A toy quadcopter carries its battery under the hub, and a child must be able to change it without tools.

- Datum: the hub's underside, centred on the pack; nose at -y, z up.
- Pack: 30 wide, 53 long, 16 mm high, 47 g, soft-skinned. It slides in from the nose, and its leads leave at that end.
- Hub: flat seats at z = 0 with pilots for four 2 mm screws on 40 x 16 mm.
- A 40 g camera is taped underneath, towards the tail. The tray itself may not reach below z = -28.
- A hard landing slows the craft at about 170 m/s², so pack and camera together press down with 15 N.
- The pack must not slide out in a crash, and a finger must free it with less than 10 N.
- The pack warms up in use and needs air.
- 50,000 a year.

The pack needs a box open at the nose and a catch that a child cannot snap. I mould it in ABS, which is tough and springy enough for the catch. The bay is 31.6 mm wide and 16.8 mm high, with 1.1 mm walls, a 1.5 mm floor and a flared mouth.

A tongue 14 mm wide is cut free in the floor, with a barb 2 mm high. Bending 24 mm from its root, it takes about 4 N to press clear. A stirrup stops it after 2.7 mm, at a strain of 1.5 x 1.5 x 2.7 / 24² = 1.1%. The gap above the stirrup needs one slide in the mould. The stirrup is the lowest point, at z = -22.5.

A notch in the rear wall lets a finger push the pack out. Side notches let air in, and so does a floor window when no camera covers it. The screw lugs are 1.5 mm thick.

CAD program (CadQuery, mm):

```python
"""Battery tray."""

import math
import cadquery as cq

DRAFT = 1
SHUT_OFF = 4  # the lean of edges at which a mould's halves shut on each other
ROOT_ROUND = 0.5
FRAME_BOTTOM = -4
SCREW_CLEARANCE = 2.2
BATTERY, BATTERY_PLAY = (30, 53, 16), 0.8
BATTERY_LEVEL = FRAME_BOTTOM - BATTERY_PLAY - BATTERY[2]
TRAY_WALL, TRAY_FLOOR, TRAY_LUG, TRAY_SCREWS = 1.1, 1.5, (5, 21, 1.5), (40, 16)
TRAY_WINDOW, TRAY_WINDOW_Y, TONGUE, TONGUE_SLIT, BARB = (24, 16), 15, (14, 24), 1.2, 2
TRAY_MOUTH, TONGUE_TRAVEL, TONGUE_STOP = (2, 3), 2.7, 4  # flare and length of the mouth; a bar of that width stops the tongue at 1.1% of strain
FINGER_NOTCH, SIDE_NOTCHES = (19, 12), [(-34, -12), (12, 22)]  # at the rim: in the rear wall, to push the pack out; in the sides from y to y, for air
TRAY_ROUND, NOTCH_ROUND = 0.6, 2.5  # along the bay's floor, where the outside has one wall more; at the notches and the mouth's bends, whose outside has one wall less


def slope(degrees):
    return math.tan(math.radians(degrees))


def tray_outline(wall, ahead, lean):
    """The body's outline at a level where the draft has moved its walls out by lean."""
    half, rear = BATTERY[0] / 2 + BATTERY_PLAY + wall + lean, BATTERY[1] / 2 + BATTERY_PLAY + wall + lean
    flare = TRAY_MOUTH[0] / TRAY_MOUTH[1]
    bend = -BATTERY[1] / 2 + lean * math.tan(math.atan(flare) / 2)
    nose = -BATTERY[1] / 2 - TRAY_MOUTH[1] - ahead - lean
    side = [(half + flare * (bend - nose), nose), (half, bend), (half, rear)]
    return (
        cq.Sketch()
        .polygon([*side, *((-x, y) for x, y in side[::-1]), side[0]])
        .vertices(">Y")
        .fillet(TRAY_ROUND + 0.3 + wall + lean)
        .reset()
        .vertices(">>Y[1]")
        .fillet(NOTCH_ROUND - wall - lean)
        .reset()
    )


def tray_body(wall, bottom, ahead):
    """The bay, or with a wall the tray's outside; it flares toward the nose, and runs on by ahead. z = 0 is the bay's floor."""
    rise = FRAME_BOTTOM - BATTERY_LEVEL - bottom
    return (
        cq.Workplane("XY", origin=(0, 0, bottom))
        .placeSketch(
            tray_outline(wall, ahead, 0),
            tray_outline(wall, ahead, rise * slope(DRAFT)).moved(cq.Location(cq.Vector(0, 0, rise))),
        )
        .loft(ruled=True)
        .faces("<Z")
        .edges("not <Y")
        .fillet(TRAY_ROUND + wall)
    )


def tray_room():
    """The battery's bay, open toward the nose and notched from its rim."""
    rim = FRAME_BOTTOM - BATTERY_LEVEL
    notches = [
        ((0, BATTERY[1] / 2), (FINGER_NOTCH[0], 10), "|Y"),
        *(((0, (start + end) / 2), (BATTERY[0] + 12, end - start), "|X") for start, end in SIDE_NOTCHES),
    ]
    room = tray_body(0, 0, 2)
    for place, size, through in notches:
        notch = (
            cq.Workplane("XY", origin=(*place, rim))
            .rect(*size)
            .extrude(-FINGER_NOTCH[1], taper=SHUT_OFF)
            .faces("<Z")
            .edges(through)
            .fillet(NOTCH_ROUND)
        )
        room = room.union(notch)
    return room


def tongue_gap():
    """The room between the tongue and its stop, which a slide forms."""
    back = -BATTERY[1] / 2 - TRAY_MOUTH[1] + TONGUE_STOP + 0.5
    return (
        cq.Workplane("XY", origin=(0, back - TONGUE_STOP, -TRAY_FLOOR - TONGUE_TRAVEL / 2))
        .box(TONGUE[0] + 2 * TONGUE_SLIT, 2 * TONGUE_STOP, TONGUE_TRAVEL)
        .faces("<Z")
        .edges("|Y")
        .fillet(TRAY_ROUND)
    )


def make_battery_tray():
    height, front = FRAME_BOTTOM - BATTERY_LEVEL, -BATTERY[1] / 2

    # the stop, a stirrup under the tongue
    stop = (
        cq.Workplane("XY", origin=(0, front - TRAY_MOUTH[1] + TONGUE_STOP / 2, -TRAY_FLOOR))
        .rect(TONGUE[0] + 2 * (TONGUE_SLIT + TRAY_FLOOR), TONGUE_STOP)
        .extrude(-(TONGUE_TRAVEL + TRAY_FLOOR), taper=DRAFT)
    )
    tray = tray_body(TRAY_WALL, -TRAY_FLOOR, 0).union(stop).cut(tongue_gap())

    # the screw lugs, rounded where they meet the side walls
    lug_bottom = height - TRAY_LUG[2]
    lugs = (
        cq.Workplane("XY", origin=(0, 0, lug_bottom))
        .rect(TRAY_SCREWS[0] + TRAY_LUG[0], TRAY_LUG[1])
        .extrude(TRAY_LUG[2])
        .edges("|Z")
        .fillet(2)
    )
    screws = (
        cq.Workplane("XY", origin=(0, 0, lug_bottom))
        .rarray(*TRAY_SCREWS, 2, 2)
        .circle(SCREW_CLEARANCE / 2)
        .extrude(TRAY_LUG[2])
    )
    tray = (
        tray.union(lugs.cut(screws))
        .edges(cq.selectors.BoxSelector((-18, -1, lug_bottom - 0.1), (18, 1, lug_bottom + 0.1)))
        .fillet(TRAY_ROUND)
        .cut(tray_room())
    )

    window = (
        cq.Workplane("XY", origin=(0, TRAY_WINDOW_Y, 0))
        .rect(*TRAY_WINDOW)
        .extrude(-TRAY_FLOOR)
        .edges("|Z")
        .fillet(3)
    )
    slit_x, slit_y = (TONGUE[0] + TONGUE_SLIT) / 2, front + TONGUE[1] / 2 - TRAY_MOUTH[1]
    slits = (
        cq.Workplane("XY")
        .pushPoints([(-slit_x, slit_y), (slit_x, slit_y)])
        .slot2D(TONGUE[1] + 2 * TRAY_MOUTH[1], TONGUE_SLIT, 90)
        .extrude(-TRAY_FLOOR)
    )

    # the tongue's barb: a lead-in of 30 degrees and a square back; a finger presses it down with 4 N
    tip = front - 0.8 - BARB / slope(30)
    barb = (
        cq.Workplane("YZ")
        .moveTo(front + 1, -TRAY_FLOOR)
        .lineTo(front + 1, 0)
        .lineTo(front + ROOT_ROUND, 0)
        .tangentArcPoint((front, ROOT_ROUND), relative=False)
        .lineTo(front, BARB)
        .lineTo(front - 0.8, BARB)
        .lineTo(tip, 0)
        .lineTo(tip, -TRAY_FLOOR)
        .close()
        .extrude(TONGUE[0] / 2, both=True)
    )
    return tray.cut(window).cut(slits).union(barb)


result = make_battery_tray()
```
